We need the base of a table-top solar tracker, 20 a year. It lies on a table in dry rooms and holds one upright post that carries the sensor and the panel.

Datum: the middle of the base, at table level.
- Post: tube, 33.4 mm outside and 26.6 mm bore, vertical, 164 mm to the right. Its foot stands 8 mm above the table and is glued in.
- Ten wires of 1.2 mm come down the post's bore. Eight must leave under the front edge and two under the rear, with the base lying flat.
- An electronics plate rests on top on four rubber feet that touch over 5.4 mm, 162 x 68 mm apart, centred 42 mm right and 3.5 mm to the front.

A finger may press down with 5 N at 252 mm to the right. Room on the table: 550 x 100 mm.

The base has to be heavy, flat and deep enough to grip a post. Planed 2 x 4 pine gives 89 x 38 mm without further work on its faces, so it is only cross-cut, to 457 mm, and routed.

The right end lies at 228.5 mm, so the finger acts 23.5 mm beyond it: 5 x 23.5 = 118 N mm. The plank's own 7.4 N at 228 mm resists with about 1,690 N mm.

Between its R3 edges the top is flat to 41.5 mm each side. The front feet touch as far out as 40.2 mm, so they stand on it.

The post's socket is 34 mm across, which leaves 0.3 mm all round for glue, and 30 mm deep. A 25 mm hole goes on through, smaller than the tube, so the post stands on a ledge. Underneath, a groove 14 x 2 mm runs from front to rear; eight wires side by side take about 10.4 mm of it.

The part in build123d (millimetres):

```python
"""Plank."""

from build123d import *

PLANK_L, PLANK_W, PLANK_H, PLANK_R = 457, 89, 38, 3
POST_X = 164
POST_HOLE_D = 34  # leaves 0.3 all round for glue
POST_HOLE_CHAMFER = 1
WIRE_HOLE_D = 25  # on through the plank, under the post
GROOVE_W, GROOVE_H = 14, 2  # lets the wires out under the plank
SHORT_PIPE = 127
FITTING_STOP = 20
CROSSBAR_Z = 155
POST_FOOT_Z = CROSSBAR_Z - FITTING_STOP - SHORT_PIPE
ON_BASE = (Align.CENTER, Align.CENTER, Align.MIN)

with BuildPart() as plank:
    with BuildSketch(Plane.YZ):
        with Locations((0, PLANK_H / 2)):
            RectangleRounded(PLANK_W, PLANK_H, PLANK_R)
    extrude(amount=PLANK_L / 2, both=True)
    with Locations((POST_X, 0, PLANK_H)):
        CounterBoreHole(WIRE_HOLE_D / 2, POST_HOLE_D / 2, PLANK_H - POST_FOOT_Z)
    chamfer(plank.edges().filter_by(GeomType.CIRCLE).group_by(Axis.Z)[-1], POST_HOLE_CHAMFER)
    with Locations((POST_X, 0, 0)):
        Box(GROOVE_W, PLANK_W, GROOVE_H, align=ON_BASE, mode=Mode.SUBTRACT)

result = plank.part
```
